A drone's battery pack slides into a bay 163 mm deep, guided by one rail on the floor and one on the ceiling. We need 32,000 of these rails a year.

Measured from the bay's front wall, the bay has 3.4 mm screw holes at 19 and 143 mm, with M3 screws coming from behind. The pack has a groove 6.5 mm wide and 3.9 mm deep along its whole length, which flares by 0.5 mm a side at its leading end. When home, the pack's face runs 1.2 mm off the bay's face.

The pack weighs 1.36 kg and sees up to 2.4 g in flight. Crews push it in with gloves on, often with its weight resting on the bay's floor, and the rail has to pick it up from there. It's used outdoors, in damp, from -20 to 50 °C.

At 2.4 g a pack pulls with 32 N, so wear and fit decide the rail, not strength. A plain bar of 6063 does it, sawn from extrusion at 150 mm and anodised against damp and rubbing.

The section is 6 x 5 mm. The width leaves 0.25 mm on each side of the groove. The height spans the 1.2 mm gap and the 3.9 mm groove with about 0.1 mm to spare.

A pack that lies on the bay's floor holds its groove too low for a 5 mm rail. So the end at the bay's mouth is milled to a point with 30° flanks, 1.6 mm wide and 2.8 mm high at the tip. It enters the low groove, then lifts and centres the pack. Two M3 threads, 124 mm apart, go right through the bar.

CAD program (build123d, mm):

```python
"""Battery rail. Its middle, y = 0, lies 81 mm from the bay's front wall, and +y points to the bay's mouth.
Its foot, z = 0, stands on the bay's floor; the ceiling's rail is the same part turned over."""

import math
from collections import namedtuple
from build123d import *

RAIL_SIZE = (6, 5)
RAIL_LENGTH = 150
RAIL_HOLES = 124
RAIL_LEAD_IN, RAIL_LEAD_ANGLE = 2.2, 30
CUT, KEEP = Mode.SUBTRACT, Mode.INTERSECT
SIDES = (1, -1)
UP = (0, 0, 1)


def cos(degrees):
    return math.cos(math.radians(degrees))


def tan(degrees):
    return math.tan(math.radians(degrees))


def rectangle(width, height, radius=0, at=(0, 0)):
    return [(at[0] + i * width / 2, at[1] + j * height / 2, radius) for i, j in ((1, -1), (1, 1), (-1, 1), (-1, -1))]


def outline(corners, inset=0):
    """A sketch through corners (x, y) or (x, y, radius), drawn inward by inset."""
    points = [Vector(c[0], c[1]) for c in corners]
    hand = math.copysign(1, sum(a.cross(b).Z for a, b in zip(points, points[1:] + points[:1])))
    turns = []
    for k, corner in enumerate(corners):
        come, go = (points[k] - points[k - 1]).normalized(), (points[(k + 1) % len(points)] - points[k]).normalized()
        inward = Vector(-come.Y - go.Y, come.X + go.X) * (hand / (1 + come.dot(go)))
        tip, bend = points[k] + inward * inset, come.get_angle(go)
        if len(corner) < 3 or not corner[2]:
            turns.append([tip])
            continue
        radius = max(corner[2] - math.copysign(1, come.cross(go).Z * hand) * inset, 0.2)
        run, rise = radius * tan(bend / 2), radius * (1 / cos(bend / 2) - 1)
        turns.append([tip - come * run, tip + (go - come).normalized() * rise, tip + go * run])
    edges = []
    for turn, following in zip(turns, turns[1:] + turns[:1]):
        if len(turn) == 3:
            edges.append(Edge.make_three_point_arc(*turn))
        if (following[0] - turn[-1]).length > 1e-6:
            edges.append(Edge.make_line(turn[-1], following[0]))
    return Face(Wire(edges))


def level(axis, at):
    """The sketch plane across an axis: its coordinates are (y, z), (x, z) or (x, y)."""
    return {"X": Plane.YZ.offset(at), "Y": Plane.XZ.offset(-at), "Z": Plane.XY.offset(at)}[axis]


def lofted(sections, axis="Z"):
    """A ruled solid through sections (place on the axis, corners, inset)."""
    return Solid.make_loft([level(axis, at) * outline(*section).outer_wire() for at, *section in sections], ruled=True)


def drafted(corners, start, end, draft=0, axis="Z", mode=Mode.ADD, end_fillet=0):
    """Extrudes an outline along an axis; it narrows toward the end by the draft angle."""
    solid = lofted([(start, corners), (end, corners, abs(end - start) * tan(draft))], axis)
    add(rounded(solid, end_fillet, axis, end) if end_fillet else solid, mode=mode)


def rim(solid, axis, *places):
    """The edges that lie across an axis at these places."""
    k = "XYZ".index(axis)
    return [edge for edge in solid.edges() if any(all(abs(tuple(edge @ t)[k] - at) < 0.001 for t in (0, 0.5, 1)) for at in places)]


def rounded(solid, radius, axis, *places):
    """Fillets the edges of a room or a skin that lie across an axis at these places."""
    return solid.fillet(radius, rim(solid, axis, *places))


COARSE_PITCH = {2: 0.4, 2.5: 0.45, 3: 0.5, 4: 0.7}
Drilling = namedtuple("Drilling", "at along d depth thread", defaults=[0])  # thread: its length, if the hole is tapped


def tapped(at, along, size, length):
    return Drilling(tuple(at), tuple(along), size, length + 4 * COARSE_PITCH[size], length)


def drill(holes):
    """Cuts drilled and tapped holes, each with the drill's point."""
    tools = []
    for at, along, d, depth, thread in holes:
        core = (d - COARSE_PITCH[d] if thread else d) / 2
        mouth = [(d / 2, 0), (d / 2, thread), (core, thread)] if thread else [(core, 0)]
        section = Plane.XZ * outline([(0, 0), *mouth, (core, depth), (0, depth + core / tan(59))])
        tools.append(Plane(at, z_dir=along) * Solid.revolve(section, 360, Axis.Z))
    add(tools, mode=CUT)


RAIL_TAPS = [tapped((0, end * RAIL_HOLES / 2, 0), UP, 3, RAIL_SIZE[1] + 1) for end in SIDES]

with BuildPart() as rail:
    drafted(rectangle(*RAIL_SIZE, 0.5, (0, RAIL_SIZE[1] / 2)), -RAIL_LENGTH / 2, RAIL_LENGTH / 2, 0, "Y")
    # the rear end is pointed, and lifts and centres a pack that is pushed along the bay's floor
    section, run = rectangle(RAIL_SIZE[0], 2 * RAIL_SIZE[1]), (RAIL_LEAD_IN + 1) / tan(RAIL_LEAD_ANGLE)
    add(lofted([(-RAIL_LENGTH, section, -1), (RAIL_LENGTH / 2 - run, section, -1), (RAIL_LENGTH / 2, section, RAIL_LEAD_IN)], "Y"), mode=KEEP)
    drill(RAIL_TAPS)

result = rail.part
```
